- Job: link a gear motor's pinion to the last wheel of a small camera tilt drive, across a gap. Dry, at up to 13 rpm.
- Stub: fixed, PA6, ø2.7. The gear has 2.05 mm between the stub's shoulder and a ø3.8 steel washer.
- Pinion: PA6, 12 teeth, module 0.4, 20°, profile shift +0.3, axis 10.75 mm away, teeth from 0 to 2.7 mm above the shoulder.
- Last wheel: PA6, 24 teeth, same module and shift, axis 13.15 mm away, teeth from 0.05 to 1.25 mm above the shoulder.
- Both axes stand 0.05 mm closer than standard, to take up bearing play.
- Load: 1.25 N at each mesh, in both directions.
- Quantity: 200,000 a year.

Both neighbours and the stub are nylon, so this gear is acetal: unlike plastics wear less when they run dry.

The distances give the teeth. 2 × (13.15 + 0.05) / 0.4 is 66, less 24 leaves 42, and the pinion's side agrees. With both partners shifted by +0.3, this gear takes −0.3.

Teeth 1.2 mm wide match the last wheel. At 1.25 N they see about 9 MPa with a form factor of 0.3. A gear that thin would wobble on its stub, so a 4.6 mm hub lengthens the 2.8 mm bore to 1.9 mm. That leaves 0.15 mm of end play under the washer.

Between hub and rim the web is thinned to 0.85 mm. The part is injection moulded through a gate in its flat face, clear of the teeth, and the stub of the gate stays below that face in a pit.

The model, in CadQuery:

```python
"""Idler gear."""

import math
import cadquery as cq

SLIM_WALL = 0.85
MODULE, SHIFT, BACKLASH = 0.4, 0.3, 0.05
IDLER_TEETH = 42
GEAR_W = 1.2
IDLER_BORE = 2.8
IDLER_HUB_D = 4.6
IDLER_HUB_L = 1.9
IDLER_RIM_R = 7
GATE_PIT_D = 1
GATE_PIT_H = 0.25
IDLER_GATE_R = 2.15


def polar(r, angle):
    return r * math.cos(math.radians(angle)), r * math.sin(math.radians(angle))


def tan(angle):
    return math.tan(math.radians(angle))


def peg(at, d, root, end, draft):
    """A boss or hole of diameter d at its free end, growing by the draft toward its root."""
    height = abs(end - root)
    return cq.Workplane(obj=cq.Solid.makeCone(
        d / 2 + height * tan(draft), d / 2, height, cq.Vector(*at, root), cq.Vector(0, 0, end - root)))


def flare(at, d, mouth, depth):
    """The lead-in of a bore of diameter d; depth has the sign of the way in."""
    return peg(at, d - 0.1, mouth - math.copysign(0.1, depth), mouth + depth + math.copysign(0.05, depth), 45)


def turned(points):
    """An outline (r, z) turned about z."""
    return cq.Workplane("XZ").polyline(points).close().revolve(360, (0, 0, 0), (0, 1, 0))


def gear_outline(teeth, shift):
    """An involute wheel at 20 degrees, with a tooth on +x."""
    pitch = MODULE * teeth / 2
    base, tip, root = pitch * math.cos(math.radians(20)), pitch + MODULE * (1 + shift), pitch - MODULE * (1.25 - shift)
    involute = lambda r: math.degrees(math.tan(a := math.acos(min(base / r, 1))) - a)
    half = lambda r: math.degrees((MODULE * (math.pi / 2 + 2 * shift * tan(20)) - BACKLASH) / (2 * pitch)) + involute(pitch) - involute(r)
    start = max(base, root + 0.03)
    radii = (start, (start + tip) / 2, tip - 0.03)
    outline = cq.Workplane("XY").moveTo(*polar(root, -half(start)))
    for k in range(teeth):
        up, down = [[polar(r, 360 * k / teeth + s * half(r)) for r in radii] for s in (-1, 1)]
        outline = (
            outline.lineTo(*up[0])
            .threePointArc(up[1], up[2])
            .lineTo(*down[2])
            .threePointArc(down[1], down[0])
            .lineTo(*polar(root, 360 * k / teeth + half(start)))
        )
        if k < teeth - 1:
            outline = outline.lineTo(*polar(root, 360 * (k + 1) / teeth - half(start)))
    return outline.close()


def gate_pit(r, face, way=-1):
    """way: the sign of the way into the face."""
    return peg((r, 0), GATE_PIT_D, face - way * 0.1, face + way * GATE_PIT_H, 10)


result = (
    gear_outline(IDLER_TEETH, -SHIFT)
    .extrude(GEAR_W)
    .union(cq.Workplane("XY").circle(IDLER_HUB_D / 2).extrude(IDLER_HUB_L))
    .faces(">Z")
    .workplane()
    .hole(IDLER_BORE)
    .cut(turned([
        (IDLER_HUB_D / 2, GEAR_W),
        (IDLER_HUB_D / 2 + 0.2, SLIM_WALL),
        (IDLER_RIM_R - 0.2, SLIM_WALL),
        (IDLER_RIM_R, GEAR_W),
    ]))
    .cut(flare((0, 0), IDLER_BORE, 0, 0.15))
    .cut(gate_pit(IDLER_GATE_R, 0, 1))
)
```
